A corkscrew's two-part lever props the handle on the bottle. This is the part next to the handle; it also lifts crown caps. Datum: handle pivot at (0, 0), lever along -X, bottle toward +Y, in mm.

- At (0, 0) it straddles a nose 5.06 mm wide, with a 0.6 mm washer gap each side. The pin is 3 mm, stepped to 2.2 mm for the back ear, with heads 4.4 mm across and 1.2 high.
- At (-34.2, -1.3) it carries the second part, 8 mm wide, with a 0.6 mm gap each side, on a pin stepped from 2.5 to 1.8 mm.
- The rim of a wine bottle, 27 to 30 mm outside with an 18.5 mm bore, bears 31 mm from the pivot with 340 N.
- Crown caps on a 26 mm finish take 2.4 N m.
- Shut, it lies along the handle, whose 5.06 mm wide body then sits between its walls, down to a line from (0, -5.6) to (-32, -0.4). The handle's cork grips start just past its teeth.
- The nose's pin heads must not stand past its sides; overall width 16 at most.
- Damp; 200,000 a year.

The two joints ask for different widths: 6.26 mm inside at the nose and 9.2 mm at the hinge. A U channel 11.2 mm wide gives the second, and dishing the ears inward by 1.47 mm gives the first. The dishes also sink the pin's heads below the sides.

It is 1 mm 420 stainless, notched, dished, pierced and folded in one progressive die, then hardened to 50 HRC so that teeth and hooks don't burr on glass and caps. The ears are pierced only after dishing, which would stretch their holes. The channel's bends have a 1.5 mm inside radius. A round relief 1.2 mm across ends the back behind each ear.

Each wall has a tooth whose face starts 31 mm from the pivot and reaches 6 mm over the rim. Nearer the pivot, each wall forms a hook for the cap's skirt, and the throat beside it takes the cap. The front holes pass the pins' barrels; the back holes fit only their spigots, so the pins' shoulders bear on the inside of the wall.

The model, in FreeCAD:

```python
"""Upper lever."""

import math

import FreeCAD as App
import Part
from FreeCAD import Vector

PLATE_T = 1.5
TOOL_T, SIDE_PLAY = 2, 0.06  # spring, knife and worm shank are all this thick, and run free between the plates
GAP = TOOL_T + SIDE_PLAY
FACE = GAP / 2 + PLATE_T
WASHER_GAP = 0.6
SHEET, WIDTH, CORNER = 1, 11.2, 0.5
BEND_R = 1.5 * SHEET  # inside the channel's square bends, as tight as the steel takes them; at mid-sheet in the dishes' 45 degree bends
WEB = 6.7
UPPER_SPAN, RELIEF_W = (-35.5, -4.5), 1.2  # the back starts behind a round relief at each ear
EAR_R, DISH_D, DISH_RIM = 5.6, 5.6, 5
DISH_AT = FACE + WASHER_GAP
DISH = WIDTH / 2 - SHEET - DISH_AT
HOOK = [(4.1, 4.8), (0, 8.2), (-5, 10.1), (-9.5, 10.3), (-11.7, 8.1)]  # takes a crown cap on a 26 mm finish
THROAT = [(-6.8, 3.8), (-11.5, -0.2)]
FIRST_REST = [(-22, 2.8), (-32.1, 7.7), (-31, 1.7)]  # the rests suit a wine bottle's mouth, bore 18.5, 27 to 30 outside
HINGE_AT, HINGE_R = (-34.2, -1.3), 3
LEVER_RIVET = (3, 2.2, 4.4, 1.2, 0.1, 0.7)
HINGE_RIVET = (2.5, 1.8, 3.7, 1, 0.6, 0.3)
RUNNING = 0.1
SNUG = 0.05
LEVER_HOLES, HINGE_HOLES = ((sizes[0] + RUNNING, sizes[1] + SNUG) for sizes in (LEVER_RIVET, HINGE_RIVET))  # front, back


def channel(web, start, end):
    """A lever's back with its two bends."""
    bend = BEND_R + SHEET

    def rounded_box(inset, radius):
        box = Part.makeBox(
            end - start,
            2 * (web - inset),
            WIDTH - 2 * inset,
            Vector(start, inset - web, inset - WIDTH / 2),
        )
        along = [e for e in box.Edges if abs(e.tangentAt(e.FirstParameter).x) > 0.5]
        return box.makeFillet(radius, along)

    tube = rounded_box(0, bend).cut(rounded_box(SHEET, BEND_R))
    back = Part.makeBox(end - start, bend, WIDTH, Vector(start, -web, -WIDTH / 2))
    return tube.common(back)


def rounded_hook():
    """The hook's curve, the round at its tip, and the point where the throat takes over."""
    hook = Part.BSplineCurve()
    hook.interpolate(
        Points=[Vector(EAR_R, 0, 0)] + [Vector(*p) for p in HOOK],
        InitialTangent=Vector(0, 1, 0),
        FinalTangent=Vector(-0.4, -1, 0),
    )
    edge = hook.toShape()
    throat = Part.Circle(*(Vector(*p) for p in (HOOK[-1], *THROAT)))
    middle, radius = throat.Center, throat.Radius

    def round_centre(u):
        along = edge.tangentAt(u)
        return edge.valueAt(u) + Vector(-along.y, along.x, 0) * CORNER

    # the round touches the hook where its centre is also CORNER away from the throat
    first, last = hook.FirstParameter, hook.LastParameter
    low, high = first, last
    for _ in range(60):
        u = (low + high) / 2
        if (round_centre(u) - middle).Length > radius + CORNER:
            low = u
        else:
            high = u

    centre = round_centre(low)
    on_hook = edge.valueAt(low)
    on_throat = middle + (centre - middle).normalize() * radius
    tip = centre + (on_hook + on_throat - centre * 2).normalize() * CORNER
    return hook.toShape(first, low), Part.Arc(on_hook, tip, on_throat).toShape(), on_throat


def upper_wall():
    foot, (start, end) = BEND_R + SHEET - WEB, UPPER_SPAN
    hook, tip, on_throat = rounded_hook()
    throat_end = Vector(*THROAT[-1])
    rest = [Vector(*p) for p in FIRST_REST]
    ear_foot = Vector(-math.sqrt(EAR_R**2 - foot**2), foot, 0)
    lines = Part.makePolygon(
        [
            rest[1],
            rest[2],
            Vector(HINGE_AT[0], FIRST_REST[-1][1], 0),
            Vector(start, foot, 0),
            ear_foot,
        ]
    )
    outline = Part.Wire(
        [
            hook,
            tip,
            Part.Arc(on_throat, Vector(*THROAT[0]), throat_end).toShape(),
            Part.Arc(throat_end, rest[0], rest[1]).toShape(),
            *lines.Edges,
            Part.Arc(ear_foot, Vector(0, -EAR_R, 0), Vector(EAR_R, 0, 0)).toShape(),
        ]
    )
    wall = Part.Face(outline).extrude(Vector(0, 0, SHEET))

    corners = [p + Vector(0, 0, SHEET / 2) for p in rest[1:]]
    wall = wall.makeFillet(
        CORNER,
        [e for e in wall.Edges if any((e.CenterOfMass - p).Length < 0.001 for p in corners)],
    )
    wall = wall.fuse(Part.makeCylinder(HINGE_R, SHEET, Vector(*HINGE_AT))).removeSplitter()
    wall = wall.cut(Part.makeCylinder(RELIEF_W / 2, SHEET, Vector(end + RELIEF_W / 2, foot, 0)))
    wall = wall.cut(Part.makeCylinder(DISH_RIM, SHEET))
    return wall.translated(Vector(0, 0, WIDTH / 2 - SHEET))


def dish_profile():
    """Half the section of the dished sheet, with its two bends."""
    floor, wall = DISH_AT + SHEET / 2, (WIDTH - SHEET) / 2
    half = SHEET / 2
    setback = BEND_R * math.tan(math.radians(22.5))  # the dish's side stands at 45 degrees
    inner = Vector(DISH_D / 2 - setback, 0, floor + BEND_R)
    outer = Vector(DISH_D / 2 + DISH + setback, 0, wall - BEND_R)

    def bend(centre, radius, start, end):
        angles = [math.radians(a) for a in (start, (start + end) / 2, end)]
        return [centre + Vector(math.cos(a), 0, math.sin(a)) * radius for a in angles]

    # single corners and three-point arcs, joined by lines
    parts = [
        [Vector(0, 0, floor - half)],
        bend(inner, BEND_R + half, -90, -45),
        bend(outer, BEND_R - half, 135, 90),
        [Vector(DISH_RIM, 0, wall - half)],
        [Vector(DISH_RIM, 0, wall + half)],
        bend(outer, BEND_R + half, 90, 135),
        bend(inner, BEND_R - half, -45, -90),
        [Vector(0, 0, floor + half)],
    ]
    edges = []
    for part, following in zip(parts, parts[1:] + parts[:1]):
        if len(part) == 3:
            edges.append(Part.Arc(*part).toShape())
        edges.append(Part.makeLine(part[-1], following[0]))
    return Part.Face(Part.Wire(edges))


dish = dish_profile().revolve(Vector(0, 0, 0), Vector(0, 0, 1), 360)
side_wall = upper_wall().fuse(dish).removeSplitter()
lever = side_wall.multiFuse(
    [side_wall.mirror(Vector(0, 0, 0), Vector(0, 0, 1)), channel(WEB, *UPPER_SPAN)]
).removeSplitter()
for at, holes in (((0, 0), LEVER_HOLES), (HINGE_AT, HINGE_HOLES)):
    for d, side in zip(holes, (1, -1)):
        lever = lever.cut(Part.makeCylinder(d / 2, WIDTH, Vector(*at), Vector(0, 0, side)))

result = lever
Part.show(result)
```
